Two bleed nipples stick up from a hydraulic actuator that swings about beside the specimen. They need a cover that keeps test fluid and sleeves off them and comes off quickly for bleeding.

Datum is midway between the nipples on the housing's flat top; x runs along the actuator's axis, y across it. The nipples stand at y = ±24 mm, 11 mm high, with 8 mm hexagons.

The housing has M4 threads, 7 mm deep, at x = −1, y = −8 and y = 42. Its flat top reaches from x = −41 to 34 and from y = −50 to 60. Stay on it, and no more than 25 mm high.

There is no load beyond knocks from tools. The fluid is salty and the operator wipes the housing down between tests. 15 a year.

A small solid block is easier to wipe than a folded box and needs no tool, so at 15 a year I mill it from 6061 and anodise it against the salt.

It is 60 × 92 mm and 15 mm high, with 3 mm corner radii, and lies wholly on the flat top. From below, two flat-bottomed pockets take the nipples. They are 12 mm across, since an 8 mm hexagon measures 9.2 over its corners, and 12 mm deep, which leaves 1 mm above the nipple and a 3 mm roof.

Everything between the pockets stays solid, so the screws cannot bend it. Their heads are sunk, leaving nothing to catch a sleeve. With M4 × 16 screws, 10.6 mm lie in the block under the head and 5.4 mm in the housing's thread. Two screws free the cover.

Fluid creeps under a dry block and down past the screws, and at y = −33 the rim beside the pocket is only 3 mm wide. I therefore have the whole underside smeared with waterproof grease each time the cover goes on. It fills the joint round the pockets and the screw holes, and what squeezes out is wiped off.

CAD program (build123d, mm):

```python
"""Abduction hood. Its origin lies on the housing's flat top in line with the screws, 1 mm toward -x from the brief's datum."""

import math
from collections import namedtuple
from build123d import *

BLOCK_X = 152
TWIN_L = 22
TWIN_Z = 30
HOOD_X, HOOD_L, HOOD_H, HOOD_FRONT, HOOD_BACK = 192, 60, 15, -33, 59
BLEED_Y, HOOD_SCREW_Y = (-24, 24), (-8, 42)
CLEAR = {3: 3.4, 4: 4.5, 5: 5.5, 6: 6.6, 8: 9, 10: 11, 12: 13.5}
CBORE = {4: (8, 4.4), 5: (9.5, 5.4), 6: (11, 6.5), 8: (14, 8.5), 10: (17, 10.5), 12: (20, 12.5)}
DOWN = (0, 0, -1)


def on(way, points):
    """Places at these points, their z pointing out of the face."""
    return [Plane(origin=p, z_dir=way).location for p in points]


def eased(corners):
    """Edges (from, through or None, to) round corners (x, y), (x, y, chamfer) or (x, y, -radius)."""
    stops = []
    for a, b, c in zip([corners[-1], *corners], corners, [*corners[1:], corners[0]]):
        size, here = (b[2] if len(b) > 2 else 0), Vector(b[:2])
        u, v = (Vector(a[:2]) - here).normalized(), (Vector(c[:2]) - here).normalized()
        half = math.radians(u.get_angle(v)) / 2
        back = size if size >= 0 else -size / math.tan(half)
        through = here + (u + v).normalized() * -size * (1 / math.sin(half) - 1) if size < 0 else None
        stops.append((here + u * back, through, here + v * back))
    edges = [e for s, t in zip(stops, [*stops[1:], stops[0]]) for e in (s, (s[2], None, t[0]))]
    return [e for e in edges if (e[0] - e[2]).length > 1e-6]


def outline(corners, plane=Plane.XY):
    with BuildSketch(plane) as sketch:
        with BuildLine():
            for start, through, end in eased(corners):
                Line(start, end) if through is None else ThreePointArc(start, through, end)
        make_face()
    return sketch.sketch


def prism(corners, z0, z1, plane=Plane.XY, mode=Mode.ADD):
    extrude(outline(corners, plane.offset(z0)), z1 - z0, dir=plane.z_dir, mode=mode)


def oblong(x0, x1, y0, y1, r=0):
    return [(x0, y0, -r), (x1, y0, -r), (x1, y1, -r), (x0, y1, -r)]


Bore = namedtuple("Bore", "kind d depth through cbore mouth pitch", defaults=(False, None, 0, 0))


def sink(places, bore):
    """Cuts one kind of hole at each place. Threads are drawn at their major diameter, over a deeper core hole."""
    r, top, lead = bore.d / 2, bore.cbore[1] if bore.cbore else 0, max(bore.mouth - bore.d, 0) / 2
    wall = [(bore.cbore[0] / 2, 0), (bore.cbore[0] / 2, -top)] if bore.cbore else []
    wall += [(r + lead, -top), (r, -top - lead)] if lead else [(r, -top)]
    wall += [(r, -bore.depth)]
    if bore.kind == "tapped" and not bore.through:
        wall += [(r - bore.pitch / 2, -bore.depth), (r - bore.pitch / 2, -bore.depth - 2 * bore.pitch)]
    point = 0.3 * bore.d * (bore.kind == "drilled" and not bore.through)  # of a 118 degree drill
    section = Face(Wire.make_polygon([(x, 0, z) for x, z in [(0, 0), *wall, (0, wall[-1][1] - point)]]))
    cutter = Solid.revolve(section, 360, Axis.Z)
    add([cutter.moved(p) for p in places], mode=Mode.SUBTRACT)


def drilled(places, d, depth, through=False, cbore=None, mouth=0):
    sink(places, Bore("drilled", d, depth, through, cbore, mouth))


def cleared(places, size, depth, sunk=False):
    drilled(places, CLEAR[size], depth, True, CBORE[size] if sunk else None)


def flat_bottomed(places, d, depth):
    sink(places, Bore("flat", d, depth))


HOOD_HOLES = [Pos(0, y, HOOD_H) for y in HOOD_SCREW_Y]

with BuildPart() as hood:
    prism(oblong(-HOOD_L / 2, HOOD_L / 2, HOOD_FRONT, HOOD_BACK, 3), 0, HOOD_H)  # waterproof grease on its underside, renewed at each fitting, keeps the fluid out
    cleared(HOOD_HOLES, 4, HOOD_H, sunk=True)
    flat_bottomed(on(DOWN, [(BLOCK_X + TWIN_Z + TWIN_L / 2 - HOOD_X, y, 0) for y in BLEED_Y]), 12, HOOD_H - 3)

result = hood.part
```
